Design the pinion on the motor shaft of a small geared servo. Distances are in mm from the motor's mounting face.

- Motor shaft: Ø3.175, plain and hardened, ending at 13.1.
- Driven wheel: 52 teeth, module 0.5, 20°, shift −0.4, at 16 centres. It lies between 10.1 and 12.6 and can float 0.4 toward the motor. Ratio 52:12.
- Another wheel passes under the shaft's end, at 13.5 or beyond.
- The motor and pinion are lowered endwise into the finished gear train, so the teeth must find their gaps while the motor creeps.
- Torque 0.095 N·m at peak load and 0.20 N·m stalled, both ways; 6,000 rpm.
- Grease, indoor air, 10,000 pieces yearly.

A plain round shaft leaves friction to carry the torque, so the bore is ground to 3.155 mm, 0.02 mm tight, and pressed on.

The 12 teeth leave a ring only 1 mm thick between root and bore. The press stretches it with roughly 890 MPa at the bore. A brittle, fully hard pinion could crack, so I use 42CrMo4, hardened and then tempered tough. The teeth are hobbed on a turned blank.

The pinion is 4.5 mm long and ends flush with the shaft, so a flat anvil sets its depth. It then spans 8.6 to 13.1 mm and covers the wheel wherever that floats. It stays 0.4 mm clear of the wheel below.

The lower end's teeth are chamfered by 0.5 mm, to slip into mesh as the motor comes down. The chamfer ends just where the driven wheel begins, so no working face is lost.

The part in FreeCAD (millimetres):

```python
"""Motor pinion. Its lower end, 13.1 mm from the motor's mounting face, is z = 0, and z rises toward the motor."""

import math
import FreeCAD as App
import Part
from FreeCAD import Vector


def polar(origin, distance, angle):
    return origin + Vector(distance * math.cos(math.radians(angle)), distance * math.sin(math.radians(angle)), 0)


def bearing_of(a, b):
    return math.degrees(math.atan2(b.y - a.y, b.x - a.x))


LEAD_IN = 0.3
STAGES = [(0.5, 12, 52), (0.6, 13, 52), (0.8, 11, 48), (1.0, 11, 42)]
PRESSURE_ANGLE, SHIFT = 20, 0.4  # pinions are shifted out and wheels in by as much
BACKLASH = 0.05  # off each tooth
ROOT_FILLET = 0.38  # modules
MOTOR_PINION_L, MOTOR_PINION_BORE = 4.5, 3.155  # 0.02 tight on the motor's 1/8 inch shaft, which is pressed through until it meets the flat anvil
TOOTH_CHAMFER = 0.5  # on the pinion's lower end, which slides into mesh as the motor is lowered


def tip_d(module, count, shift):
    return module * (count + 2 + 2 * shift)


def teeth(module, count, shift, thinned=BACKLASH):
    """Involute teeth whose flanks blend into the root circle by fillets; the first points along +x."""
    alpha, origin, step = math.radians(PRESSURE_ANGLE), Vector(0, 0, 0), 360 / count
    pitch_r, tip_r, fillet_r = module * count / 2, tip_d(module, count, shift) / 2, ROOT_FILLET * module
    base_r, root_r = pitch_r * math.cos(alpha), tip_r - 2.25 * module
    at_base = math.degrees((module * (math.pi / 2 + 2 * shift * math.tan(alpha)) - thinned) / (2 * pitch_r) + math.tan(alpha) - alpha)

    def flank(roll):
        """The point of the involute that is unwound by this length from the base circle."""
        normal = at_base - math.degrees(roll / base_r)
        return polar(polar(origin, base_r, normal), roll, normal + 90)

    first_roll, last_roll = math.sqrt(max((root_r + fillet_r) ** 2 - base_r**2, 0)) - fillet_r, math.sqrt(tip_r**2 - base_r**2)
    points = [flank(max(first_roll, 0) + (last_roll - max(first_roll, 0)) * k / 7) for k in range(8)]
    if first_roll > 0:
        foot, centre = points[0], polar(points[0], fillet_r, at_base - math.degrees(first_roll / base_r) + 90)
    else:  # the flank runs on radially below the base circle
        foot = polar(origin, math.sqrt(root_r * (root_r + 2 * fillet_r)), at_base)
        centre = polar(foot, fillet_r, at_base + 90)
    toe = polar(origin, root_r, bearing_of(origin, centre))

    middle = polar(centre, fillet_r, bearing_of(centre, (toe + foot) * 0.5))
    side = [Part.Arc(toe, middle, foot).toShape()]
    if first_roll <= 0:
        side.append(Part.LineSegment(foot, points[0]).toShape())
    spline = Part.BSplineCurve()
    spline.interpolate(points)
    side.append(spline.toShape())

    tooth = side + [edge.mirror(origin, Vector(0, 1, 0)) for edge in side]
    tooth.append(Part.LineSegment(points[-1], Vector(points[-1].x, -points[-1].y, 0)).toShape())
    tooth.append(Part.Arc(toe, polar(origin, root_r, step / 2), polar(origin, root_r, step - bearing_of(origin, toe))).toShape())

    outline = [edge.rotated(origin, Vector(0, 0, 1), k * step) for k in range(count) for edge in tooth]
    return Part.Face(Part.Wire(Part.sortEdges(outline)[0]))


def pinion_teeth(stage):
    module, count, _ = STAGES[stage - 1]
    return teeth(module, count, SHIFT)


tip = tip_d(*STAGES[0][:2], SHIFT) / 2
pinion = pinion_teeth(1).extrude(Vector(0, 0, MOTOR_PINION_L))

# 45 degree cone that chamfers the teeth, turned so that its seam falls in a tooth gap
blank = Part.makeCone(tip - TOOTH_CHAMFER, tip - TOOTH_CHAMFER + MOTOR_PINION_L, MOTOR_PINION_L)
pinion = pinion.common(blank.rotated(Vector(0, 0, 0), Vector(0, 0, 1), 180 / STAGES[0][1]))

# bore with a 90 degree mouth at the top
bore_r = MOTOR_PINION_BORE / 2
pinion = pinion.cut(Part.makeCylinder(bore_r, MOTOR_PINION_L))
pinion = pinion.cut(Part.makeCone(bore_r, bore_r + LEAD_IN, LEAD_IN, Vector(0, 0, MOTOR_PINION_L - LEAD_IN)))

result = pinion
Part.show(result)
```
